A gathered cotton curtain in a cabinet door has two raw side edges that would fray in the wash. Each needs a binding.

- The cloth is 0.5 mm thick and lies flat for 13 mm from the edge; then the gathers begin, and they must stay free.
- The curtain is 1,539.3 mm long. The last 10 mm at each end are sewn into other bands, which are bulky enough already.
- The edge hangs 2.5 mm behind a wooden strip, whose nail heads stand 0.9 mm proud toward it, and mustn't catch on either.
- It is washed with the curtain and mustn't shrink differently.
- 120 a year.

A turned hem would use up curtain width. A separate tape, folded once round the edge, leaves the curtain's width as cut and can be prepared flat in a long strip.

I cut it from the same 0.5 mm cotton, its length along the same threads as the curtain's, so that both shrink alike. Its two tails reach 10 mm over the cloth, enough for a seam, and stop 3 mm before the gathers. The fold is left slightly open, with a 1 mm gap for the 0.5 mm edge, so the cloth slips in easily before sewing. The bound edge is 2 mm thick at the fold and comes at most 1 mm further forward than the cloth, so it clears the strip by 1.5 mm and the nail heads by 0.6 mm.

The length is 1,539.3 − 20 = 1,519.3 mm, so the tape ends where the end bands begin and adds nothing to their seams.

Folded only once, the tape shows its own cut edges, which would fray in the wash like the curtain's if they were left raw. So before it is folded, each length is zigzagged, 3 mm wide, along both long edges and across both ends. The thread stands about 0.2 mm proud of each face. Where it runs, that leaves 1.3 mm to the strip, 0.4 mm to the nail heads and 0.6 mm between the tails for the 0.5 mm edge.

The model, in CadQuery:

```python
"""Hem tape."""

import cadquery as cq

CLOTH = 0.5
FOLD_R = 3.1
HEM_TAIL = 10
EYE_Z = (165, 1725)
EYE_D = 4
ROD_D = 3
ROD_Z = [z + s * (EYE_D - ROD_D) / 2 for z, s in zip(EYE_Z, (1, -1))]  # heights of the two rods that hold the curtain's ends; its pull draws them together in their screw eyes
POCKET_R = FOLD_R + CLOTH / 2
POCKET_TAIL = 18
SEAM = 10
CURTAIN_END = POCKET_R - ROD_D / 2 + POCKET_TAIL - SEAM  # from each rod's centre to the curtain's end
CURTAIN_H = ROD_Z[1] - ROD_Z[0] - 2 * CURTAIN_END
HEM_L = CURTAIN_H - 2 * SEAM

inside = CLOTH
outside = inside + CLOTH
tail = HEM_TAIL
length = HEM_L

# Before folding, zigzagged 3 mm wide along both long edges and both ends; the stitches aren't drawn
result = (
    cq.Workplane("XY")
    .moveTo(-tail, -outside)
    .lineTo(0, -outside)
    .threePointArc((outside, 0), (0, outside))
    .lineTo(-tail, outside)
    .lineTo(-tail, inside)
    .lineTo(0, inside)
    .threePointArc((inside, 0), (0, -inside))
    .lineTo(-tail, -inside)
    .close()
    .extrude(length)
)
```
